An overhead stirrer's head is parked by dropping its nose through a hole in an arm. This part is the edge on which it then rests.

- The nose is 54 mm across. It has a spigot of 49.8 mm that rises 6.7 mm above its shoulder.
- The part lies between this shoulder and the flat underside of the gear case. Three M3 screws inside the spigot pull the two together, and the nose must bear on this part alone.
- The arm's hole is 56 mm, with a 0.4 mm lead-in that opens to 56.8 mm.
- The head weighs 0.9 kg and is set down by hand.
- Users should see at a glance which edge belongs on the arm.
- Yearly need: 200.

The height matters most. At 7 mm the ring is 0.3 mm taller than the spigot, so the screws clamp the ring and not the spigot. If each M3 pulls 1 kN, the contact between 50 and 54 mm diameter sees about 9 MPa, which is little for aluminium.

The bore is 50 mm, a close fit on the spigot. The outside is 59 mm, which overlaps the arm's hole all round. A 1 mm chamfer takes off the sharp edge and leaves a lower face 57 mm across, still just wider than the hole's mouth. With the nose off centre, one side can rest on the chamfer, and the head then leans slightly.

A plain ring is quickest turned from tube, both faces parallel. It is tumbled and anodised red, so that it stands out from the bare metal round it.

The part in CadQuery (millimetres):

```python
"""Red ring. The head rests on this ring in the parking arm."""

import cadquery as cq

RED_D = 59
RED_H = 7
RED_BORE = 50

edge = 1

result = (
    cq.Workplane("XY")
    .circle(RED_D / 2)
    .extrude(RED_H)
    .edges()
    .chamfer(edge)
    .faces(">Z")
    .workplane()
    .hole(RED_BORE)
)
```
